Close the rear top of a robot's hull against rain and carry two stacked 4.5 kg battery packs through 5 g shocks; 50 are needed a year. With x rearward and y across from the hull's centre, an 8 mm rim, thinned to 4 mm between some of its screws, with outer edges at x 282 and y ±125 has M4 threads at y ±121 (x −55, 55, 125, 200, 270) and at x 278 (y 0, ±55), under a 1.2 mm rubber gasket; at the front there is no rim, only a neighbour's edge at x −105 with a 1 mm seal. A battery dock, 220 mm wide, stands at x −104 to −70, with M5 threads at (−97, ±84) and (−77, ±104) and a 22 × 44 mm cable opening at (−86, 45). The packs, whose cells sit near their front and put almost all the weight on the front pair, rest on feet round four studs with M4 screws at x 82 and 272, y ±88; an aerial has M3 screws at (252, 102.5) and (252, 56.5), and a 10 mm lead boss at (252, 44.5).

A flat plate does this job, so I laser-cut it from 3 mm 5052-H32, break its edges, drill it in a jig and paint it. It measures 386 × 250 mm and stops 1 mm short of the neighbour in front.

The studs in the packs' feet stand at most 33 mm inside the hull's walls. I let the front two take the whole of a 5 g shock: 9 × 9.81 × 5 / 2 = 221 N each. Spread over a 60 mm strip, that is 221 × 33 / 90 mm³ = 81 MPa, under half the sheet's yield strength of about 190 MPa, so the plate needs no ribs.

The front edge has no rim under it. The dock's column is bolted along it from below with four M5 screws and stiffens it.

Thirteen clearance holes follow the rim. Studs and aerial screw into threads in the plate itself, about four turns for M4, so no nuts are needed inside the closed hull. The two cable openings lie under the dock and under the aerial's foot, where rain can't fall straight in. Water that stands on the plate could still creep under them and down the threads, so the dock, the aerial's foot and the screws through the plate are bedded in non-setting sealant.

The model, in CadQuery:

```python
"""Deck."""

import cadquery as cq

CLEARANCE = {2.5: 2.9, 3: 3.4, 4: 4.5, 5: 5.5, 6: 6.6, 8: 9, 10: 11}
HULL_X = 282
HULL_Y = 125
HULL_WALL = 8
GASKET = 1
DECK = 3
DECK_FRONT = -105
RIM_SCREWS_X, NOSE_SCREWS_Y, TAIL_SCREWS_Y = (55, 125, 200, 270), 90, 55
WHIP_AT = (252, 116.5)
WHIP_FOOT = 72
BATTERY_FRONT = -40
STUDS_X = (122, 312)
STUDS_Y = 88
DOCK_X = (-104, -70)
DOCK_SCREWS_Y = (84, 104)
DOCK_HOLE = (-86, 45)


def corners(x, y):
    return [(i * x, j * y) for i, j in ((1, 1), (-1, 1), (-1, -1), (1, -1))]


def mirrored(points):
    """Points from their half at +y."""
    return [*points, *[(x, -y) for x, y in reversed(points) if y]]


RIM_X, RIM_Y = HULL_X - HULL_WALL / 2, HULL_Y - HULL_WALL / 2
RIM_POINTS = [p for x in RIM_SCREWS_X for p in corners(x, RIM_Y)] + mirrored([(-RIM_X, NOSE_SCREWS_Y), (RIM_X, TAIL_SCREWS_Y), (RIM_X, 0)])
DECK_POINTS = [p for p in RIM_POINTS if p[0] > DECK_FRONT]
STUD_POINTS = mirrored([(BATTERY_FRONT + x, STUDS_Y) for x in STUDS_X])
DOCK_POINTS = [(sum(DOCK_X) / 2 + dx, side * y) for dx, y in zip((-10, 10), DOCK_SCREWS_Y) for side in (1, -1)]
WHIP_POINTS = [(WHIP_AT[0], WHIP_AT[1] + y) for y in (-14, 12 - WHIP_FOOT)]
WHIP_BOSS = (WHIP_AT[0], WHIP_AT[1] - WHIP_FOOT)

dock_hole = (
    cq.Workplane("XY")
    .box(22, 44, DECK, centered=(True, True, False))
    .edges("|Z")
    .fillet(8)
    .translate((*DOCK_HOLE, 0))
)

deck = (
    cq.Workplane("XY")
    .box(HULL_X - DECK_FRONT - GASKET, 2 * HULL_Y, DECK, centered=(False, True, False))
    .translate((DECK_FRONT + GASKET, 0, 0))
    .edges("|Z")
    .fillet(1)
    .faces(">Z")
    .workplane(origin=(0, 0, DECK))
    .pushPoints(DECK_POINTS)
    .hole(CLEARANCE[4])
    .pushPoints(DOCK_POINTS)
    .hole(CLEARANCE[5])
    # cable ways
    .cut(dock_hole)
    .pushPoints([WHIP_BOSS])
    .hole(10.5)
    # tapped holes
    .pushPoints(WHIP_POINTS)
    .hole(3)
    .pushPoints(STUD_POINTS)
    .hole(4)
)

result = deck
```
